A robot hand grips small objects with hard plastic fingers. Their ends need something soft that doesn't slip. The same piece must serve four fingers and the thumb, on both hands.

- Each finger ends in a flat face about 14.2 x 14.8 mm with 5 mm corners, and the thumb in one about 14.4 x 16 mm with almost square corners. Each face has a peg in its middle: 5 x 7 mm, 14 long, with 1 mm corners.
- The piece is pushed on along the peg and must stay on for good.
- Force at the tip reaches 18 N, on the thumb.
- It should blend with the finger at the face, and be narrow enough at the end to pick up small things.
- Dry indoor use.
- 100 are needed a year.

One shape for every digit makes 100 a year, enough to pay for a simple two-part mould, so the tips are pressed from rubber.

The outside starts at 13.8 x 14.6 mm, up to 0.2 mm inside the fingers' sides and up to 0.7 mm inside the thumb's, and narrows all the way to 4 x 5.6 mm at 22 mm. Because it never widens again, it leaves the mould in a straight pull, with the parting line hidden at the open end. The side away from the grip falls off more steeply, like a fingertip.

One mouth can't follow both faces, so it has the fingers' 5 mm corners. On the thumb's almost square face, hard corners stand almost 3 mm outside the rubber, so the tip doesn't yet blend there. The thumb's designer is therefore asked to round its four long edges to 5 mm at the face before it is made. The rubber will then lie less than 1 mm inside the thumb's outline all round, and blend there too.

A core forms the socket: 5.5 x 7.5 mm at the mouth and 14.2 deep, with 0.6 degrees of taper so that the core draws. At the bottom that leaves 0.1 mm round the peg for glue, and the peg takes the side load. Beyond its end lie almost 8 mm of solid rubber, which gives under the 18 N and shapes itself to the object.

CAD program (build123d, mm):

```python
"""Finger tip."""

from functools import cache
from math import asin, atan2, cos, degrees, dist, hypot, radians, sin
from build123d import *

PLAY = 0.2
TIP_PEG = (5, 7, 14)


def polar(r, angle, centre=(0, 0)):
    return centre[0] + r * cos(radians(angle)), centre[1] + r * sin(radians(angle))


def belt(*wheels):
    """Sketch of a belt run anticlockwise round wheels (u, v, r); r = 0 is a corner, r < 0 a hollow."""
    runs = []
    for (u0, v0, r0), (u1, v1, r1) in zip(wheels, wheels[1:] + wheels[:1]):
        way = degrees(atan2(v1 - v0, u1 - u0) - asin(max(-1, min(1, (r1 - r0) / hypot(u1 - u0, v1 - v0)))))
        leave, end = polar(r0, way - 90, (u0, v0)), polar(r1, way - 90, (u1, v1))
        runs.append((leave, end if dist(leave, end) > 1e-4 else leave, way))
    with BuildSketch() as sketch:
        with BuildLine():
            for (u, v, r), (_, reach, before), (leave, end, after) in zip(wheels, runs[-1:] + runs, runs):
                if dist(reach, leave) > 1e-4:
                    wrap = (after - before) % 360 if r > 0 else -((before - after) % 360)
                    ThreePointArc(reach, polar(r, before + wrap / 2 - 90, (u, v)), leave)
                if dist(leave, end) > 1e-4:
                    Line(leave, end)
        make_face()
    return sketch.sketch


def polygon(points, radius=0):
    """Sketch through corners (u, v) or (u, v, fillet radius)."""
    if sum(a[0] * b[1] - a[1] * b[0] for a, b in zip(points, points[1:] + points[:1])) < 0:
        points = points[::-1]
    wheels = []
    for a, b, c in zip(points[-1:] + points, points, points[1:] + points[:1]):
        before, after = atan2(b[1] - a[1], b[0] - a[0]), atan2(c[1] - b[1], c[0] - b[0])
        turn = (degrees(after - before) + 180) % 360 - 180
        r = (b[2] if len(b) > 2 else radius) * (1 if turn > 0 else -1)
        wheels.append((*polar(r / cos(radians(turn / 2)), degrees(before) + turn / 2 + 90, b), r))
    return belt(*wheels)


def rectangle(u0, u1, v0, v1, radius=0):
    return polygon([(u0, v0), (u1, v0), (u1, v1), (u0, v1)], radius)


def lofted(rows):
    """Through rounded rectangles (z, x0, x1, half width, corner radius)."""
    loft([Pos(0, 0, z) * rectangle(x0, x1, -y, y, r) for z, x0, x1, y, r in rows])


@cache
def make_finger_tip():
    """Rubber, glued over the bone's peg."""
    w, d, h = (size + PLAY for size in TIP_PEG)
    with BuildPart() as part:
        lofted([(0, -6.9, 6.9, 7.3, 5), (-12, -6.6, 6, 7, 5), (-19, -5, 4.2, 5.6, 4), (-22, -2.4, 1.6, 2.8, 1.8)])
        extrude(rectangle(-w / 2 - 0.15, w / 2 + 0.15, -d / 2 - 0.15, d / 2 + 0.15, 1.2), -h, taper=0.6, mode=Mode.SUBTRACT)
    return part.part


result = make_finger_tip()
```
